When an underwater thruster pushes toward its tail, this collar holds its 4 mm shaft against 40 N by turning on the flange of a plastic sleeve, 9.5 mm across, wet and at about 5,400 rpm. The shaft has a flat, 0.5 deep and 3.5 long between two shoulders, with its middle 2.85 mm from the flange's face, for an M3 × 4 set screw; 0.1 mm of end play is wanted. A cover leaves a space 13 mm across and 7.25 mm long from the flange's face, and 160 collars are needed a year.

The running face must be smooth and must not rust, so the collar is turned from stainless 316 bar, reamed, parted and tapped.

At 11 mm across it covers the whole sleeve flange and keeps 1 mm from the cover. The load spreads over about 58 mm², so pressure is 40/58 = 0.7 MPa.

It is 5.5 long with the screw in the middle, 2.75 from the running face. On a flat centred at 2.85, that leaves the 0.1 of play if the screw stands in the flat's middle. But the screw is 3 across and the flat 3.5 long, so it can sit 0.25 off either way, more than the play itself. So push the shaft away from the tail as far as it goes, and tighten the screw with a 0.1 feeler between collar and flange. The screw stands between the shaft's shoulders, so thrust cannot push the collar off even if the screw's grip slackens; the collar can then only slip until the screw meets a shoulder.

The wall is 3.5 mm, seven turns of M3 thread. A 4 mm screw on the flat ends level with the outside, so nothing sticks out to catch the cover. The bore is 4.03, a close sliding fit, and the outer edges have 0.3 chamfers.

The part in CadQuery (millimetres):

```python
"""Collar. Its running face is z = 0, 0.1 below the sleeve flange's face, and its body lies below that."""

import cadquery as cq

SHAFT_D = 4
COLLAR_D, COLLAR_L, COLLAR_BORE, COLLAR_EDGE = 11, 5.5, SHAFT_D + 0.03, 0.3


collar = (
    cq.Workplane("XY")
    .circle(COLLAR_D / 2)
    .extrude(-COLLAR_L)
    .edges("%CIRCLE")
    .chamfer(COLLAR_EDGE)
    .faces(">Z")
    .workplane()
    .hole(COLLAR_BORE)
)
screw_hole = cq.Workplane("YZ", origin=(0, 0, -COLLAR_L / 2)).circle(3 / 2).extrude(COLLAR_D / 2 + 1)

result = collar.cut(screw_hole)
```
